A passive wheel under a tank-inspection robot turns on this fixed axle, submerged in water or fuel. Measured from the wheel's middle, the hub's two acetal bushes, bore 10 mm, lie between 20 and 30 mm on each side, and the fork's two aluminium cheeks, with 10 mm holes, between 30.5 and 40.5 mm. Soaking closes the bushes by 0.02 mm. A hard landing puts 3.6 kN on the wheel, 15 mm off its middle. Large M6 washers, 18 mm across, may bear on the cheeks' outer faces. Eighteen axles are needed a year.

The offset landing sends 3,600 x 40/50 = 2,880 N through one bush. Taking the cheek's support at its middle, 10.5 mm away, the bending stress is at most 2,880 x 10.5/95 = about 320 MPa. Annealed stainless would yield, so I order cold-drawn 316 bar, which also stands the liquid.

The bar is ground to 9.88 mm. That leaves 0.12 mm of play in the bushes, and 0.10 mm once they have soaked. Beyond that, only the ends need machining: an M6 thread 12 mm deep in each, and a 0.5 mm chamfer that leads the axle through the bushes. Its length is 80.9 mm against 81 mm over the cheeks, so the washers seat on the cheeks and not on the axle's ends.

The model, in CadQuery:

```python
"""Wheel axle, along z. z = 0 is one end; the wheel's middle lies at half the axle's length."""

import cadquery as cq

PITCH = {3: 0.5, 4: 0.7, 5: 0.8, 6: 1, 8: 1.25, 10: 1.5, 12: 1.75}
TAP_DRILL = {3: 2.5, 4: 3.3, 5: 4.2, 6: 5, 8: 6.8, 10: 8.5, 12: 10.2}
LEAD_IN = 0.5
AXLE_D = 10
FORK_GAP = 61
CHEEK_T = 10
AXLE_L, AXLE_PLAY, AXLE_THREAD = FORK_GAP + 2 * CHEEK_T - 0.1, 0.12, (6, 12)  # soaked, the acetal bushes close by 0.02


def tap(body, end, m, depth):
    """A blind thread with its deeper core hole."""
    return (
        body.faces(end).workplane().hole(m, depth)
        .faces(end).workplane().hole(TAP_DRILL[m], depth + 2.5 * PITCH[m])
    )


def tapped_rod(d, length, m, depth):
    rod = cq.Workplane("XY").circle(d / 2).extrude(length).edges("%CIRCLE").chamfer(LEAD_IN)
    for end in (">Z", "<Z"):
        rod = tap(rod, end, m, depth)
    return rod


result = tapped_rod(AXLE_D - AXLE_PLAY, AXLE_L, *AXLE_THREAD)
```
